- Carries one leg's hip bearing in a toy robot's pelvis. One design serves both sides.
- Datum: hip axis at the robot's centre plane; x outward, y back.
- Hip journal: acetal, 11.05 mm across, x 10 to 15.8, swinging 14° each way. The crank's lever fills the space inside x = 10.
- A 4 mm steel axle, 40 mm long, runs through both sides' journals and keeps them in line.
- Pelvis wall: x 13.5 to 15.5, split at y = 0. Its opening can be cut to suit.
- A 4 mm steel rod, 66 mm long, at y = 10.5 joins both legs and must be held fast. It is knurled from x = 11.3 to 15.7 on each side.
- On that rod a link's eye turns between x = 26.5 and 32.5.
- The thigh's inner face is at x = 16. A window in it stops the leg against a 7.2 mm round about the rod, near x = 17.
- Loads: 67 N down the leg, at x = 29.5; 0.45 N m at the stop.
- Quantity: 200,000 a year.

Three jobs meet here: a bearing, a grip on the rod and a stop. An ABS moulding does all three, and the journal can run in it directly. The leg hangs outside the bearing, and the axle passes its tilt on to the opposite plate. The bearings' middles lie at x = 13 on either side, so the near one carries 67 × (29.5 + 13) / 26 = 110 N. The bore is 11.2 mm and 5.5 mm long, so this presses with about 1.8 MPa on average, and more at the outer edge. ABS yields near 40 MPa and bears that.

A pad from x = 11.3 to 15.7 fills the opening in the pelvis wall. A 1.8 mm flange behind the wall is larger than the opening at the front, so the closed pelvis traps the plate without screws.

The rod's seat is 3.96 mm across and straight for 4.4 mm, to take a press fit. Elsewhere the hole clears the rod. An inner sleeve reaches the centre plane, where it butts against the opposite plate and sets the spacing.

The outer boss is 7.2 mm at its root and ends at x = 26.3, beside the link's eye. It takes the stop's 0.45 / 0.0105 = 43 N close to the pad, where it bends least.

The part in OpenSCAD (millimetres):

```openscad
// Hip plate.

$fn = 96;

DRAFT = 0.7;
PIN_DRAFT = 0.55;
LEG_X = 29.5;
LINK_Y = 10.5;  // the leg link stands this far behind hip and knee
HIP_D = 11;
LEVER_X = 8.75;
LEVER = 2.5;
LINK_ROD_D = 4;
LINK_BOSS_D = 7.2;
LINK_EYE = 6;
PIN_PLAY = 0.1;  // of moulded bores on steel pins
PRESS = 0.02;    // on knurls

PLATE_X = 11.3;
PLATE_THICK = 1.8;
THIGH_HALF = 13.5;
PAD_END = LEG_X - THIGH_HALF - 0.3;
LINK_SEAT = LEG_X - LINK_EYE / 2 - 0.2;

bush = LEVER_X + LEVER / 2 + 0.2;
wall = PAD_END;
eps = 0.01;

// An outline round two circles [u, radius].
module belt(a, b) {
    hull() {
        translate([a[0], 0]) circle(a[1]);
        translate([b[0], 0]) circle(b[1]);
    }
}

// A round post or hole, d across at h0, narrowing toward h1.
module post(d, h0, h1, draft = DRAFT) {
    translate([0, 0, h0])
        cylinder(h = h1 - h0, r1 = d / 2, r2 = d / 2 - (h1 - h0) * tan(draft));
}

// The chamfer of a hole whose mouth lies at level.
module lead_in(d, level, size = 0.3) {
    post(d + 2 * size + 0.1, level - 0.05, level + size + 0.1, 45);
}

// The hole that a core pin leaves: d across behind its lead-in, a little narrower at its floor.
module bore_of(d, mouth, floor_at) {
    post(d, mouth + 0.1, floor_at, PIN_DRAFT);
    lead_in(d, mouth);
}

// The sleeve and the boss on the link rod, narrowing away from the pad.
module link_sleeve() {
    r_sleeve = LINK_BOSS_D / 2 - 0.2;
    r_boss = LINK_BOSS_D / 2;
    rotate_extrude()
        polygon([
            [0, 0],
            [r_sleeve - PLATE_X * tan(DRAFT), 0],
            [r_sleeve, PLATE_X],
            [r_boss, wall],
            [r_boss - (LINK_SEAT - wall) * tan(DRAFT), LINK_SEAT],
            [0, LINK_SEAT]
        ]);
}

// The bore of the link rod, widening toward both ends.
module link_bore() {
    r_knurl = LINK_ROD_D / 2 - PRESS;
    r_pin = (LINK_ROD_D + PIN_PLAY) / 2;
    low = -1;
    high = LINK_SEAT + 1;
    rotate_extrude()
        polygon([
            [0, low],
            [r_pin + (PLATE_X - low) * tan(PIN_DRAFT), low],
            [r_pin, PLATE_X],
            [r_knurl, PLATE_X],  // the knurl's seat is straight
            [r_knurl, wall],
            [r_pin, wall],
            [r_pin + (high - wall) * tan(PIN_DRAFT), high],
            [0, high]
        ]);
    lead_in(LINK_ROD_D + 0.3, 0);
}

// The two plates butt by their sleeves on the link rod, and make one frame of both legs.
module hip_plate() {
    difference() {
        union() {
            translate([0, 0, PLATE_X]) {
                linear_extrude(PLATE_THICK) belt([-3, 6], [5, 6]);
                linear_extrude(wall - PLATE_X) belt([0, 7], [LINK_Y, 3.8]);
            }
            post(HIP_D + 2.2, bush, PLATE_X + eps, 0);
            translate([LINK_Y, 0, 0]) link_sleeve();
        }
        bore_of(HIP_D + 0.2, bush, wall + 1);
        translate([LINK_Y, 0, 0]) link_bore();
    }
}

rotate([90, 0, 90]) hip_plate();
```
